The player pulls this cover off a ball launcher by hand to clear a jam, then pushes it back. It closes the front half of a round body, 158 mm across at its ends, from z = 6 to z = 148 (x right, y rear, z up from the pivot at the base plate's underside), and meets the rear cover at y = 0.

Balls of 40 mm leave forwards through it, centred at z = 82.5 and rising at 8°. At the top the deck has a bridge with a catch edge at y = -63.5, z = 148.1. At the bottom the floor has a downward tooth, 8 mm wide, at the same y, with its tip at z = 6.55. The floor's top is at z = 16. The two chassis webs, at x = 22 to 24 on either side, have notches that open to the front, with seats at z = 142.2. Two tongues on the rear cover reach 4 mm forwards, just inside this cover's skin at mid-height, and line it up. A flat label 73 × 37 × 0.5 mm goes on the front, centred at z = 33, over a display of 30.2 × 10 mm at x = 15, z = 22.5 and an infrared receiver at x = -3, z = 38.5, which stay on the body and reach forwards to y = -73.1 and y = -71.9. Yearly need: 30,000.

No tools and frequent removal call for snaps, and ABS can flex that often. Two tabs, 20 mm wide and 1.6 mm thick, lie on the centre line. The upper one has a barb for the bridge, the lower one an eye for the tooth. Both catches are 0.8 to 0.9 mm deep with 45° ramps, so a steady pull at the ball's exit frees them. Ledges inside rest on the floor and in the chassis webs, so that neither tab can sink off its catch.

The exit is 55 mm across, which leaves 7.5 mm round a centred ball.

A flat label cannot lie on a round skin. Its pad stands at y = -74: about 3.5 mm below the skin in the middle and over 5 mm proud at the ends, with a sloping border to blend it in. A 0.5 mm recess sets the label flush, and openings behind it clear the display and the receiver.

The 2 mm shell is drawn to the front. Two flat slides form the rims and the catches.

The model, in CadQuery:

```python
"""Front shell. Snaps over the front of the core by a tab at the top and one at the bottom; both catches are 45 degree ramps, so a pull at the exit takes it off. No lead goes to it."""

import math
import cadquery as cq

WALL = 2
DRAFT = 0.7
NECK_R = 79
WAIST_R = 76.5
SHELL_Z = 6
DECK_Z = 148
WAIST_Z = (SHELL_Z + DECK_Z) / 2
SEAM = 0.1
EXIT_D, EXIT_Z = 55, 82.5
PANEL_W, PANEL_H, PANEL_T, PANEL_Z = 73, 37, 0.5, 33
PAD_Y, PAD_EDGE = -74, 1.5
PAD_BLEND, PAD_FLARE = 6, 2  # where the pad lies below the skin, its border slopes out to meet it
PAD_BACK_Y = PAD_Y + PANEL_T + WALL
DIGITS_AT = (15, 22.5)
DIGITS_ROOM = 0.8
EYE_AT, EYE_WINDOW = (-3, 38.5), (5, 8)
TAB_W, TAB_T, CATCH = 20, 1.6, 0.9
TOP_TAB_END, TOP_CATCH_Y = -59.5, -63.5
LOW_TAB_END, LOW_CATCH_Y = -61, -63.5
LEDGE_X, LEDGE = 50, (8, 1.8)
TOP_LEDGE_Y, TOP_LEDGE_Z = -57.5, 143
WEB_X = 22
WEB_OUT = WEB_X + WALL
FLOOR_Z = 14
FLOOR_TOP = FLOOR_Z + WALL
DIGITS_SIZE = (30.2, 10, 6)


def lean(length):
    """How far a drafted face leans in over this length."""
    return length * math.tan(math.radians(DRAFT))


def facing_front(y):
    """A workplane with the core's x and z, whose normal points to the front."""
    return cq.Workplane("XZ", origin=(0, y, 0))


def rib(plane, at, size, height):
    """A drafted block that stands on a plane; a negative height stands it on the plane's back."""
    return plane.center(*at).rect(*size).extrude(height, taper=DRAFT)


def waist(inset, bottom=SHELL_Z, top=DECK_Z):
    """The core's concave body, with its skin moved in by inset."""
    end = NECK_R - inset
    ends = [(end, DECK_Z), (end, top), (0, top), (0, bottom), (end, bottom)]
    return (
        cq.Workplane("XZ")
        .spline([(end, SHELL_Z), (WAIST_R - inset, WAIST_Z), (end, DECK_Z)])
        .polyline(list(dict.fromkeys(ends)))
        .close()
        .revolve(360, (0, 0), (0, 1))
    )


def pad_outline(grow):
    return (
        cq.Sketch()
        .push([(0, PANEL_Z)])
        .rect(PANEL_W + 2 * grow, PANEL_H + 2 * grow)
        .reset()
        .vertices()
        .fillet(2 + grow)
    )


def pad_recess(y, grow):
    """The room in front of the pad, which widens as it comes forward."""
    front = pad_outline(grow + PAD_FLARE).moved(cq.Location(cq.Vector(0, 0, PAD_BLEND)))
    return facing_front(y).placeSketch(pad_outline(grow), front).loft(ruled=True)


def front_skin():
    """The front shell's outer body, with the flat pad that carries the panel."""
    pad = facing_front(PAD_Y + 16).placeSketch(pad_outline(PAD_EDGE + lean(16))).extrude(16, taper=DRAFT)
    panel = facing_front(PAD_Y).placeSketch(pad_outline(0.2)).extrude(-PANEL_T)
    return waist(0).union(pad).cut(pad_recess(PAD_Y, PAD_EDGE)).cut(panel)


def front_room():
    """The front shell's hollow; the ledges left in it rest on the floor and in the webs, so that neither tab can sink off its catch"""
    pad = (
        facing_front(PAD_BACK_Y + 16)
        .placeSketch(pad_outline(PAD_EDGE - WALL + lean(16)))
        .extrude(16, taper=DRAFT)
    )
    room = (
        waist(WALL, SHELL_Z - 1, DECK_Z + 1)
        .cut(pad_recess(PAD_BACK_Y, PAD_EDGE + WALL - 0.7))
        .union(pad)
    )
    for side in (-1, 1):
        room = room.cut(rib(facing_front(-66), (side * LEDGE_X, FLOOR_TOP + LEDGE[1] / 2), LEDGE, -16))
        room = room.cut(rib(facing_front(-76), (side * (WEB_OUT + 1), TOP_LEDGE_Z), LEDGE, -76 - TOP_LEDGE_Y))
    return room


root = -NECK_R + 1.2
back_half = facing_front(-SEAM).rect(4 * NECK_R, 4 * DECK_Z).extrude(-2 * NECK_R)
exit_bore = facing_front(-NECK_R - 1).center(0, EXIT_Z).circle(EXIT_D / 2).extrude(-15)
windows = (
    facing_front(PAD_BACK_Y)
    .pushPoints([DIGITS_AT])
    .rect(DIGITS_SIZE[0] + 2 * DIGITS_ROOM, DIGITS_SIZE[1] + 2 * DIGITS_ROOM)
    .pushPoints([EYE_AT])
    .slot2D(EYE_WINDOW[1] + 1, EYE_WINDOW[0] + 1, 90)
    .extrude(WALL)
)
shell = front_skin().cut(front_room()).cut(back_half).cut(exit_bore).cut(windows)

for z, way, end in ((DECK_Z, -1, TOP_TAB_END), (SHELL_Z, 1, LOW_TAB_END)):  # the two tabs, flush with the rims
    slope = lean(end - root)
    tab = (
        facing_front(root)
        .center(0, z + way * TAB_T / 2)
        .rect(TAB_W, TAB_T)
        .workplane(offset=root - end)
        .center(0, -way * slope / 2)
        .rect(TAB_W - 2 * slope, TAB_T - slope)
        .loft()
    )
    shell = shell.union(tab)

barb = (  # barb under the deck's bridge
    cq.Workplane("YZ")
    .polyline([
        (TOP_CATCH_Y, DECK_Z),
        (TOP_TAB_END, DECK_Z),
        (TOP_CATCH_Y + CATCH + 0.7, DECK_Z + CATCH + 0.1),
        (TOP_CATCH_Y + CATCH + 0.1, DECK_Z + CATCH + 0.1),
    ])
    .close()
    .extrude(TAB_W / 2 - 0.5, both=True)
)
eye = (  # eye for the floor's tooth
    cq.Workplane("XY", origin=(0, LOW_CATCH_Y - 1.5, SHELL_Z))
    .box(TAB_W / 2, 3.6, TAB_T, centered=(True, True, False))
)

result = shell.union(barb).cut(eye)
```
